- Four keys in a row on top of an outdoor mower, pressed by wet or gloved fingers.
- Heights are measured from the outer face of the control panel, up positive.
- Panel and cover: round holes of 14 mm at x = ±9 and ±27. The cover's flat underside is at -4.5.
- Circuit board: upper face at -16, held by screws that pull it toward the cover. Four switches stand under the keys, with tops at -11.
- Rain enters round the keys and must not reach the board.
- Room between cover and board: 84 x 26 mm, centred on the row.
- One a mower, 10,000 a year.

Water will get past the keys, so the seal belongs underneath them. One silicone pressing makes keys, membrane and seal together, and the existing board screws clamp it.

A 1.2 mm mat carries all four keys. Round it runs a frame, 76 x 22 mm outside with walls of about 2 mm, which fills the 11.5 mm between cover and board. On top of the mat's edge stands a bead 0.7 mm high. As the board is screwed up, the bead is pressed against the cover and closes the joint all round. Bead and frame are one rubber under one load, and they shorten as height over width: 0.7 / 1.2 = 0.6 for the bead, 11.5 / 2 = 5.8 for the frame. So the frame takes about 0.6 of the 0.7 mm, and the mat sinks with it.

The keys are 13 mm at the foot, 0.5 mm clear of their holes at each side, and taper by 2 degrees. As moulded, they reach 1.9 mm above the panel, and a 5 mm pip under each key ends at -10.1, 0.9 mm above its switch. Both allow for the 0.6 mm by which the mat sinks: clamped, the keys stand 1.3 mm proud, enough to feel with a glove, and the pips clear their switches by 0.3 mm. With only 0.2 mm under the pips as moulded, each would overlap its switch by 0.4 mm once clamped and could hold it down; keys moulded 1.2 mm proud would be left with 0.6 mm.

The model, in build123d, drawn as moulded:

```python
"""Keypad. Four keys on a sealing mat, whose frame stands on the board; a pip under each rests over its switch.

z = 0 is the panel's outer face; the row of keys lies at y = 33.
"""

from math import acos, sin, tan
from build123d import *

WALL = 3
DRAFT = 1
PANEL_SHEET = 1.5
KEYS, KEY_D = [(x, 33) for x in (-27, -9, 9, 27)], 13
KEY_BOARD_Z = -16


def outline(corners):
    """A face through corners (u, v) or (u, v, radius)."""
    if sum(a[0] * b[1] - b[0] * a[1] for a, b in zip(corners, [*corners[1:], corners[0]])) < 0:
        corners = corners[::-1]
    points, runs = [Vector(*c[:2]) for c in corners], []
    for k, corner in enumerate(corners):
        here, radius = points[k], corner[2] if len(corner) > 2 else 0
        back, on = (points[k - 1] - here).normalized(), (points[(k + 1) % len(points)] - here).normalized()
        if radius > 0:
            half = acos(back.dot(on)) / 2
            reach, bulge = radius / tan(half), radius / sin(half) - radius
            runs.append((here + back * reach, here + (back + on).normalized() * bulge, here + on * reach))
        else:
            runs.append((here,))
    with BuildSketch() as sketch:
        with BuildLine():
            for run, following in zip(runs, runs[1:] + runs[:1]):
                if len(run) == 3:
                    ThreePointArc(*run)
                Line(run[-1], following[0])
        make_face()
    return sketch.face()


def discs(diameter, centres=((0, 0),)):
    with BuildSketch() as sketch:
        Circle(diameter / 2)
    return [Pos(*centre[:2]) * sketch.face() for centre in centres]


def block(u0, u1, v0, v1, radius=0):
    return outline([(u0, v0, radius), (u1, v0, radius), (u1, v1, radius), (u0, v1, radius)])


def panel(size, centre=(0, 0), radius=0, grow=0):
    (u, v), (half_u, half_v) = centre, (s / 2 + grow for s in size)
    return block(u - half_u, u + half_u, v - half_v, v + half_v, radius and radius + grow)


def pad(faces, start, end, draft=0, on=Plane.XY, mode=Mode.ADD):
    """Extrudes faces from start to end along the normal of a plane; they narrow toward the end by the draft."""
    faces = [face if face.normal_at().Z > 0 else -face for face in (faces if isinstance(faces, list) else [faces])]
    with BuildPart() as feature:
        extrude(faces, amount=abs(end - start), taper=draft, clean=False)
        if end < start:
            mirror(about=Plane.XY, mode=Mode.REPLACE)
    return add(on.offset(start).location * feature.part, mode=mode)


def pocket(faces, start, end, draft=0, on=Plane.XY):
    return pad(faces, start, end, draft, on, Mode.SUBTRACT)


KEY_MAT, KEY_FRAME, KEY_SWITCH, KEY_BEAD = -PANEL_SHEET - WALL, (76, 22), 5, 0.7
KEY_SINK = 0.6  # the mat sinks so far as the frame is clamped; keys and pips are moulded that much higher

with BuildPart() as part:
    pad(panel(KEY_FRAME, (0, KEYS[0][1]), 4), KEY_MAT, KEY_BOARD_Z, DRAFT)
    pocket(panel(KEY_FRAME, (0, KEYS[0][1]), 4, -2), KEY_BOARD_Z, KEY_MAT - 1.2, DRAFT)
    pad(panel(KEY_FRAME, (0, KEYS[0][1]), 4, -0.2), KEY_MAT, KEY_MAT + KEY_BEAD, 30)  # a bead all round, which the board's screws press against the cover
    pocket(panel(KEY_FRAME, (0, KEYS[0][1]), 4, -1.4), KEY_MAT + KEY_BEAD, KEY_MAT, 30)
    pad(discs(KEY_D, KEYS), KEY_MAT, 1.3 + KEY_SINK, 2)
    fillet(part.edges().group_by(Axis.Z)[-1], 1)
    pad(discs(5, KEYS), KEY_MAT - 1.2, KEY_BOARD_Z + KEY_SWITCH + 0.3 + KEY_SINK, 3)

result = part.part
```
